Under the deck of a robot's cast base, up to 8 kg of cable lies in loose loops that shift as the robot swivels. Something must hold the loops up and close the base from below.

Requirements, with the base's sole as datum:
1. Four posts with M6 threads end 9 mm above the sole, at the corners of a square on a 544 mm circle.
2. The opening round them is 594 mm across at its narrowest.
3. Nothing may hang below the sole, because the base is set down on a flat top.
4. The cables slide on the upper face, so it must have no ribs or edges in their way.
5. It is fitted last, from below, and comes off for harness work.
6. A sag of a few millimetres does no harm. The shop air carries coolant mist.
7. 1,500 a year.

Nothing here needs depth, so a flat disc will do: 570 mm across, laser-cut from 1.5 mm S235 and painted against the mist. It leaves 12 mm all round in the opening and 13 mm from the hole circle to the edge.

Four 6.6 mm holes take M6 screws. The sheet and a 6 mm screw head use 7.5 of the 9 mm above the sole, so nothing touches the surface below.

The disc weighs about 3 kg and carries 8. Held all round its edge it would sag about 2.5 mm; on four posts it sags somewhat more, which the brief allows. A pressed rim or ribs would stiffen it, but they would need a tool and give the cables something to catch on.

CAD program (FreeCAD, mm):

```python
"""Harness tray. Z = 0 is its upper face, which lies on the posts 9 mm above the base's sole, and Z points down."""

import FreeCAD as App
import Part
from FreeCAD import Vector

CLEARANCE = {3: 3.4, 4: 4.5, 5: 5.5, 6: 6.6, 8: 9, 10: 11, 12: 13.5, 16: 17.5, 20: 22}
TRAY_D, TRAY_CIRCLE, TRAY_T = 570, 544, 1.5  # the harness' slack lies on it

cover = Part.makeCylinder(TRAY_D / 2, TRAY_T)
hole = Part.makeCylinder(CLEARANCE[6] / 2, TRAY_T + 2, Vector(TRAY_CIRCLE / 2, 0, -1))
for i in range(4):
    cover = cover.cut(hole.rotated(Vector(0, 0, 0), Vector(0, 0, 1), 45 + i * 90))

result = cover
Part.show(result)
```
